Two wheel drives lie end to end across a small rover's sheet-metal tub. This piece holds them in line and passes their torque to the tub's sides. Datum: midway between the drives, on the plane of their flats; y runs across the rover.

- Each drive's sleeve has an upward flat, 15.5 mm above its axis, from y = 29 to 55 mm on either side.
- In each flat: tapped M3 holes at 37 and 43.5 mm, an open-ended notch for a 3 mm pin at 31.5 mm, and a 3.02 mm reamed hole at 49 mm.
- The tub's side walls have inner faces at y = ±55.5 mm. Each has two 2.7 mm holes, 13 mm apart and 11 mm above the datum.
- Per drive: 1.5 N m, and 70 N vertically at its screws.
- Sleeves must stay within 0.15 degrees of line.
- Ten a year.

The tie must be stiff across the tub and accurate at the pins. A strip of 2 mm 5052-H32, 24 mm wide, is laser cut and bent up at both ends. The tabs stand 17 mm high and measure 111 mm over their outer faces, which fills the space between the walls.

Each tab takes two rivets, 13 mm apart. One drive's 1.5 N m becomes 1.5 / 0.013 = 115 N on each. With both drives loaded the same way, 70 N at 15.25 mm from each wall bends the strip with 70 x 15.25 = 1068 N mm, or 78 MPa at a screw hole. 5052-H32 yields at about 190 MPa.

Strength is not the trouble, but stiffness is. From the middle to the screws the flat strip, with its 16 mm4, turns by 1068 x 40.25 / (70 000 x 16) = 0.038 rad, so each sleeve tilts by up to 2.2 degrees where the thin walls let the tabs turn. As drawn, the tie misses the 0.15 degrees under load. Its long edges must be turned up as well, to 10 mm above the flats and from y = -50 to 50 mm, and leads that cross it laid clear of them. That gives about 650 mm4 and a tilt of 0.05 degrees.

The screws get 3.4 mm clearance holes, because the pins do the locating. The four pin holes are drilled and reamed to 2.98 mm for a press fit, in one setting after bending: the outer two end only 1 mm from the bends, which would pull them out of round. The pins in each sleeve are 17.5 mm apart, so 0.02 mm of play lets it swing sideways by about 0.07 degrees, which alone is inside the 0.15 allowed. The inner pin is also the stop when a drive is slid in.

The part in CadQuery (millimetres):

```python
"""Cross tie. Holds opposite carriers in line by their flats and two pins each, and takes the drives' torque into the tub."""

import cadquery as cq

CLEAR = {2.5: 2.9, 3: 3.4}
DOWEL_PRESS = 2.98
TIE_SCREWS = (37, 43.5)
STOP_OUT, TIE_DOWEL_OUT = 31.5, 49  # a pin in the tie enters a notch in the sleeve's tail, and a dowel goes through both: they hold the carrier in line to 0.15 degrees
TIE_PINS = [(0, s * out) for out in (STOP_OUT, TIE_DOWEL_OUT) for s in (-1, 1)]
SHEET = 1.5
TUB_W = 114
RIVET_HOLE = 2.7
TIE_T, TIE_W, TIE_TAB, TIE_RIVET_X, TIE_RIVET_UP = 2, 24, 17, 6.5, 11
LOW = (True, True, False)
TUB_IN = TUB_W / 2 - SHEET
TIE_HOLES = [(0, s * out) for out in TIE_SCREWS for s in (-1, 1)]


def upturn(width, high, radius):
    """A block with its two long lower edges rounded, as an edge bent up at that radius."""
    return (
        cq.Workplane("XY")
        .box(TIE_W, width, high, centered=LOW)
        .edges("|X and <Z")
        .fillet(radius)
    )


inside = upturn(2 * (TUB_IN - TIE_T), TIE_TAB - TIE_T, TIE_T).translate((0, 0, TIE_T))
rivets = (
    cq.Workplane("XZ")
    .pushPoints([(s * TIE_RIVET_X, TIE_RIVET_UP) for s in (-1, 1)])
    .circle(RIVET_HOLE / 2)
    .extrude(TUB_W / 2, both=True)
)

tie = (
    upturn(2 * TUB_IN, TIE_TAB, 2 * TIE_T)
    .cut(inside)
    .faces("<Z")
    .workplane(origin=(0, 0, 0))
    .pushPoints(TIE_HOLES)
    .hole(CLEAR[3])
    .pushPoints(TIE_PINS)
    .hole(DOWEL_PRESS)
    .cut(rivets)
)

result = tie
```
